On the turning part of a robot's base, this piece strikes a fixed stop at both ends of the swivel. The stop bends at up to 40 kN; this piece must not. It fits a notch in an aluminium lug, 42.3 mm wide and 11 mm deep, open at the front and with 4.1 mm corners at the back, where it ends 106.5 mm from the swivel axis. Four M6 threads in the notch floor form a 12 x 29 mm rectangle centred 123.5 mm from the swivel axis. Measured down from the lug's underside, the stop's pads cover 1 to 10 mm and the base's top lies at 11 mm. The base's drum reaches a radius of 111 mm, and a plate on its side, whose top lies 3 mm below the lug's underside, reaches 116.7 mm. Four hundred are needed each year.

The sideways force should go into the notch's side walls, not the screws. The body is therefore 42 mm wide, with 0.3 mm of play, and fills the notch's 11 mm depth. A finger 16 mm wide and 17 mm deep reaches 10 mm below it, 1 mm clear of the base, 8 mm outside the drum and 2.3 mm outside the plate on its side.

As the stop leans away, the blow moves to the finger's tip, 10 mm below the body: 40,000 × 10 / (17 × 16² / 6) = 551 MPa in bending. Plain structural steel would yield, so I use 42CrMo4, which bears 650 MPa or more as tempered bar. It is sawn from 25 mm bar, milled and blackened.

The four screw heads are sunk in 10.5 mm counterbores, so nothing but the finger hangs below the lug. They clamp 4.5 mm of steel. They must do more than hold the piece up, because the blow also tips it: from the finger's tip to the middle of the notch's wall, 40,000 N × 0.0155 m = 620 Nm. The two screws on the struck side hold that over some 34 mm, with about 9 kN each. An M6 screw of class 8.8 bears 11.6 kN, so nothing softer may go in.

CAD program (FreeCAD, mm):

```python
"""Swivel dog. It fills the lug's notch, whose walls take the blow; its finger stays straight under the 40 kN that bend the stop.

It is drawn in its place on the robot: z is the swivel axis and starts at the base's foot, so the lug's underside lies at z = 197; the lug is on the -x side.
"""

import FreeCAD as App
import Part
from FreeCAD import Vector

Z = Vector(0, 0, 1)
CLEAR = {3: 3.4, 4: 4.5, 5: 5.5, 6: 6.6, 8: 9, 12: 14}
SKIRT_UNDER = 197
DOG_SEAT = 208
DOG_HALF = 21
DOG_T = 25
DOG_FRONT = -136
DOG_FINGER, DOG_TIP = (17, 8), 187  # its depth and half width; where it ends


def block(x, y, z):
    return Part.makeBox(x[1] - x[0], y[1] - y[0], z[1] - z[0], Vector(x[0], y[0], z[0]))


DOG_BOLTS = [Vector(DOG_FRONT + DOG_T / 2 + i * 6, j * 14.5, DOG_SEAT) for i in (-1, 1) for j in (-1, 1)]
DOG_GRIP = 4.5  # what its screws clamp

bar = block((DOG_FRONT, DOG_FRONT + DOG_T), (-DOG_HALF, DOG_HALF), (SKIRT_UNDER, DOG_SEAT))
finger = block((DOG_FRONT, DOG_FRONT + DOG_FINGER[0]), (-DOG_FINGER[1], DOG_FINGER[1]), (DOG_TIP, SKIRT_UNDER))
dog = bar.fuse(finger).removeSplitter()

heads = [Part.makeCylinder(10.5 / 2, 7, p - Z * DOG_GRIP, -Z) for p in DOG_BOLTS]
screws = [Part.makeCylinder(CLEAR[6] / 2, DOG_GRIP + 1.5, p - Z * (DOG_GRIP + 0.5)) for p in DOG_BOLTS]
for tool in heads + screws:
    dog = dog.cut(tool)

result = dog.removeSplitter()
Part.show(result)
```
